- Pivot for two feed pawls on a swinging lever; a tension spring pulls on the same axis and drives the feed.
- Datum: the lever's face on the pawl side. The lever is 3 mm thick, with a 5 mm hole.
- Pawls: side by side, 7 mm bores, each 6 mm wide, between 0.2 and 12.6 mm from the datum. They swing independently.
- A fixed side plate stands 15 mm from the datum on that side.
- Spring: its hook, of 1.6 mm wire, fits a pin of 3.2 mm, centred 8.5 mm from the datum on the other side. It pulls with up to 80 N.
- One pawl may have to pass on the whole feed: 80 N x 23.3 / 13.3 = 140 N. The farther pawl's middle is 9.6 mm from the datum.
- Up to 600 strokes a minute, oiled daily, in lint.
- Yearly: 300.

Pawls and spring share one axis, so a single turned stud passes through the lever and serves both sides.

The pawls run on a shank of 6.96 mm, 12.7 mm long, which leaves them 0.7 mm of side play together. At 140 N a pawl presses on it with 140 / (7 x 6) = 3.3 MPa. The head is only 1.6 mm thick and stays 0.7 mm from the side plate.

A 4.98 mm spigot centres the stud in the lever, and an M5 thread beyond takes a thin nut. The tail is 3.9 mm thick, so that the nut slides over it. Its groove is 1.8 mm wide and keeps the spring's hook in place.

The thread's relief, also 3.9 mm, is the weakest section. Without any help from the shoulder, the farther pawl would bend it with 140 x 11.9 / 5.8 = about 290 MPa. The stud is C45, which yields at about 340 MPa or more. But this load can return 600 times a minute, and at the relief's sharp corners C45 endures only about 240 MPa of such pulses. So the shoulder has to help.

The shoulder, 6.96 mm outside and 5 mm inside, stays seated all round while the nut clamps with more than 140 x 9.6 / 1.32 = 1020 N, where 1.32 mm is (6.96² + 5²) / (8 x 6.96). Tighten the nut to 1.5 N m, with threadlocker: that clamps with about 1500 N, and pulls the relief with only 125 MPa.

CAD program (FreeCAD, mm):

```python
"""Pawl stud."""

import FreeCAD as App
import Part
from FreeCAD import Vector

RUN = 0.04
RELIEF = {3: (2.3, 1), 4: (3, 1.1), 5: (3.9, 1.2), 6: (4.6, 1.5), 12: (10.6, 2)}  # of a thread: diameter, width
LEVER_T = 3
ADVANCE_SPRING = dict(outer=10, wire=1.6, coils=21, free=49, pin=3.2, span=56)  # 62 to 80 N
PAWL_BORE, PAWL_SPIGOT, PAWL_THREAD, ADVANCE_SPRING_X = 7, 1.7, 4.8, 78.5  # the stud's spigot fits the lever, and its thread takes a thin nut
LANE = {"advance": 71.5}


def turned(start, *steps, lead=0.3):
    """Steps (diameter, z of its end) along z, with a lead-in at both ends."""
    corners, z = [], start
    for d, end in steps:
        corners += [(d / 2, z), (d / 2, end)]
        z = end
    (r0, z0), (r1, z1) = corners[0], corners[-1]
    corners = [(r0 - lead, z0), (r0, z0 + lead), *corners[1:-1], (r1, z1 - lead), (r1 - lead, z1)]
    points = [Vector(r, 0, h) for r, h in [(0, start), *corners, (0, z), (0, start)]]
    profile = Part.Face(Part.makePolygon(points))
    return profile.revolve(Vector(0, 0, 0), Vector(0, 0, 1), 360)


def threaded(d, end):
    """The steps of a thread and its relief."""
    root, width = RELIEF[d]
    return (d, end - width), (root, end)


def driver_slot(shape, top, width=1, depth=1):
    return shape.cut(Part.makeBox(30, width, depth, Vector(-15, -width / 2, top - depth)))


def make_pawl_stud():
    """A nut holds it in the lever; the groove in its tail takes the advance spring."""
    groove, half, head = LANE["advance"] - LEVER_T / 2 - ADVANCE_SPRING_X, ADVANCE_SPRING["wire"] / 2 + 0.1, 12.7
    stud = turned(groove - 2.5, (3.9, groove - half), (ADVANCE_SPRING["pin"], groove + half), (3.9, -PAWL_SPIGOT - PAWL_THREAD), *threaded(5, -PAWL_SPIGOT),
                  (5 - 0.02, 0), (PAWL_BORE - RUN, head), (9.5, head + 1.6))
    return driver_slot(stud, head + 1.6, 1, 0.8)


result = make_pawl_stud()
Part.show(result)
```
